A belt tensioner's arm turns on this part, which an M10 bolt through its middle clamps to the engine with 28 kN. Measured from the engine's face, a die-cast base offers a 19 mm bore up to 15 mm, where its 28 mm hub ends. A plastic bushing runs from 20 to 61 mm: its flange, 28 mm across, rubs at 20 mm, and its bore narrows from 20.0 to 19.1 mm in diameter. At 62.2 mm a 0.5 mm spring plate must be held flat for life and kept from turning; its 16.5 mm eye has twelve 2 mm round notches on a 16 mm circle. The bolt's head is 6.4 mm high and must stay under a belt whose edge is at 73.5 mm. The belt can load the arm sideways with 550 N at 84.2 mm. 200,000 are needed a year.

The part is a stepped tube that must be hard where it rubs and soft where it is riveted. Cold-heading steel C10C suits both: it is formed and pierced in a header, then case-hardened and ground on the journal only.

The 10.5 mm bore clears the M10 bolt. The spigot is knurled for its press fit and stops 0.3 mm short of the engine, so the 28.5 mm collar does the clamping. The journal starts at 19.9 mm and tapers by 0.6° with the bushing's bore, which leaves 0.1 mm of play on the diameter.

At the collar, 550 N × 64.2 mm = 35 N m gives 50 MPa of bending, and the bolt adds 28,000 / 224 = 125 MPa of compression.

The soft neck swells into the plate's notches and is headed over it, 19 mm across and 2 mm thick. The bolt seats on that head at 64.7 mm, so its own head ends at 71.1 mm, 2.4 mm under the belt. The countersink for its fillet leaves a seat of 64 mm², at 440 MPa: to be tested.

CAD program (OpenSCAD, mm):

```openscad
// Pivot shaft.

$fn = 96;

EDGE = 0.5;
ROOT = 1;
CHAMFER = 0.3;
LEAD_IN = 1;
HUB_Z = 15;
RUB_Z = 59;
BORE_D = 10.5;  // ISO 273 fine clearance for the M10 mounting bolt, countersunk for the fillet under its head
SEAT_SINK = 0.5;
SPIGOT_D = 19;
SHAFT_Z = 0.3;
SPIGOT_GRIP = 0.02;  // as headed; a straight knurl, drawn smooth, raises its crests to 19.25
COLLAR_R = 14.25;
COLLAR_Z = 20;
JOURNAL_R = 9.95;
TAPER = 0.6;
RING_R = 19.5;
RING_T = 3;
PLATE_T = 0.5;
CONE_R = 10;
CONE_ANGLE = 6;
SQUEEZE = 0.8;  // how far a plastic friction ring on the arm, RING_T thick on RUB_Z, bends up the spring plate at RING_R: 530 N with the eye riveted flat; 465 to 580 N if the stack is 0.2 off, 375 N after 0.4 of wear
EYE_R = 8.25;
TEETH = 12;
NOTCH_D = 2;
NOTCH_R = 8;
RIVET_R = 9.5;  // the ISO 4014 M10 mounting bolt's head, 6.4 high, seats on it
RIVET_H = 2;
PLATE_Z = RUB_Z + RING_T + (RING_R - CONE_R) * tan(CONE_ANGLE) - SQUEEZE;
eps = 0.01;

function lean(height, angle) = height * tan(angle);

// The point [r, z] on the tapered journal.
function journal(z) = [JOURNAL_R - lean(z - COLLAR_Z, TAPER), z];

function unit(v) = v / norm(v);
function point(corner) = [corner[0], corner[1]];

// The arc that rounds corner p between its neighbours a and b.
function fillet(a, p, b, radius) =
    let (
        u = unit(a - p),
        v = unit(b - p),
        half = acos(u * v) / 2,
        inward = unit(u + v),
        centre = p + inward * radius / sin(half),
        middle = atan2(-inward[1], -inward[0]),
        sweep = sign(cross(u, v)) * (90 - half),
        steps = ceil($fn / 4)
    )
    [for (i = [0 : steps])
        let (angle = middle + sweep * (1 - 2 * i / steps))
        centre + radius * [cos(angle), sin(angle)]];

// A half section about Z. Corners are [r, z], or [r, z, radius] where they are rounded.
module section(corners) {
    n = len(corners);
    polygon([for (i = [0 : n - 1])
        let (corner = corners[i], p = point(corner))
        each len(corner) == 3
            ? fillet(point(corners[(i + n - 1) % n]), p, point(corners[(i + 1) % n]), corner[2])
            : [p]]);
}

bore = BORE_D / 2;
spigot = (SPIGOT_D + SPIGOT_GRIP) / 2;
head = PLATE_Z + PLATE_T;
profile = [
    [bore, SHAFT_Z],
    [spigot - CHAMFER, SHAFT_Z],
    [spigot, SHAFT_Z + LEAD_IN],
    [spigot, HUB_Z, EDGE],
    [COLLAR_R, HUB_Z, CHAMFER],
    [COLLAR_R, COLLAR_Z, CHAMFER],
    [each journal(COLLAR_Z), EDGE],
    journal(PLATE_Z),
    [EYE_R, PLATE_Z],
    [EYE_R, head],
    [RIVET_R, head],
    [RIVET_R, head + RIVET_H, ROOT],
    [bore + SEAT_SINK, head + RIVET_H],
    [bore, head + RIVET_H - SEAT_SINK]
];

module shaft() {
    rotate_extrude() section(profile);
}

// the neck swells between the plate's teeth
module neck() {
    for (i = [0 : TEETH - 1])
        rotate([0, 0, i * 360 / TEETH])
            translate([NOTCH_R, 0, PLATE_Z - eps])
                cylinder(h = PLATE_T + 2 * eps, d = NOTCH_D);
}

union() {
    shaft();
    neck();
}
```
